- Seals the stem of a glass funnel in the neck of a glass globe, in a siphon coffee maker. The user pushes the funnel in and pulls it out at every brew.
- Datum: top of the globe's neck; depths run downward.
- Neck: bore 28 mm, straight for 22 mm and wider below. Its mouth is rounded by 1.5 mm, and the lip is 38 mm across.
- Stem: 17 mm in diameter, on the same axis. It spreads into the funnel's cup 6.5 mm above the datum, at 22 degrees from level.
- Both glass diameters stray by up to 2 %.
- In that position the stem's foot is 6.5 mm above the globe's floor. At least 3.6 mm must remain there, even under a push of 100 N.
- About 20 N should seat it. It then holds 3 kPa from below and a 0.3 bar vacuum, and keeps the funnel upright.
- Boiling water, steam, coffee; food contact.
- 50,000 a year.

Silicone of 30 Shore A suits boiling water and food, and is soft enough to seal at 20 N.

A straight plug can't serve a neck that varies by 0.56 mm, so the outside tapers at 7 degrees a side. Over the whole scatter it only sits some 2.3 mm higher or lower. At nominal size it has 0.5 mm of interference just inside the mouth.

A bead 28.2 mm across, 18.5 mm down, steadies the funnel in a nominal neck; the widest leaves it 0.2 mm of play a side.

A flange 37 mm wide waits 2.5 mm above the lip. When it lands, 4 mm is left under the stem. How far the rubber gives at 100 N is to be tested.

Inside, a waist of 15.5 mm over 6.5 mm of length grips the 17 mm stem, with easy lead-ins at both ends.

It is compression moulded. An undivided plate forms the narrow outside, and the soft bead is pulled out through its 26 mm throat, so no flash crosses the sealing band.

The model, in FreeCAD:

```python
"""Gasket. A taper bung of 30 Shore A, drawn free. About 20 N wedge its taper into the neck's mouth; the bead keeps the funnel upright.
Origin on the axis at the gasket's foot, 24 mm below the top of the globe's neck; Z points up."""

from math import radians, sin, tan
import FreeCAD as App
import Part
from FreeCAD import Vector

MOULD_FILLET = 0.6
STEM_R = 8.5
GASKET_H = 34
GASKET_R = 14.75
GASKET_SHOULDER = 26.5
GASKET_TAPER = 7
GASKET_FLANGE = [(GASKET_R, GASKET_SHOULDER), (17.5, GASKET_SHOULDER), (18.5, GASKET_H), (17.2, GASKET_H)]
GASKET_BORE = [(10, GASKET_H - 3), (STEM_R, GASKET_SHOULDER), (8.45, 17.5), (7.75, 15.5), (7.75, 9), (8.45, 7), (STEM_R, 0)]  # tight in the waist, which has room to swell
GASKET_WAIST_R, GASKET_NOSE_H = 13, 4
GASKET_WAIST_Z = GASKET_SHOULDER - (GASKET_R - GASKET_WAIST_R) / tan(radians(GASKET_TAPER))
GASKET_NOSE = [(11, 0), (GASKET_WAIST_R, GASKET_NOSE_H), (GASKET_WAIST_R, GASKET_WAIST_Z)]
GASKET_CREST_R, GASKET_BEAD_R = 14.1, 1.5  # a bead is the second bearing, at the foot of the neck


def revolved(edges):
    return Part.Face(Part.Wire(edges)).revolve(Vector(0, 0, 0), Vector(0, 0, 1), 360)


outline = [Vector(r, 0, z) for r, z in [*GASKET_NOSE, *GASKET_FLANGE, *GASKET_BORE, GASKET_NOSE[0]]]
section = []
start = outline[0]
for before, corner, after in zip(outline, outline[1:], outline[2:]):
    if corner.x > STEM_R + 1 and 1 < corner.z < GASKET_H - 1:
        u = (before - corner).normalize()
        v = (after - corner).normalize()
        half = u.getAngle(v) / 2
        setback = MOULD_FILLET / tan(half)
        middle = corner + (u + v).normalize() * (MOULD_FILLET / sin(half) - MOULD_FILLET)
        arc_start, arc_end = corner + u * setback, corner + v * setback
        section.append(Part.LineSegment(start, arc_start).toShape())
        section.append(Part.Arc(arc_start, middle, arc_end).toShape())
        start = arc_end
    else:
        section.append(Part.LineSegment(start, corner).toShape())
        start = corner
section.append(Part.LineSegment(start, outline[-1]).toShape())

bead_r = GASKET_CREST_R - GASKET_BEAD_R
bead_foot = Vector(bead_r, 0, GASKET_NOSE_H)
bead_crest = Vector(GASKET_CREST_R, 0, GASKET_NOSE_H + GASKET_BEAD_R)
bead_top = Vector(bead_r, 0, GASKET_NOSE_H + 2 * GASKET_BEAD_R)
bead = revolved([
    Part.Arc(bead_foot, bead_crest, bead_top).toShape(),
    Part.LineSegment(bead_top, bead_foot).toShape(),
])

gasket = revolved(section).fuse(bead)

result = gasket
Part.show(result)
```
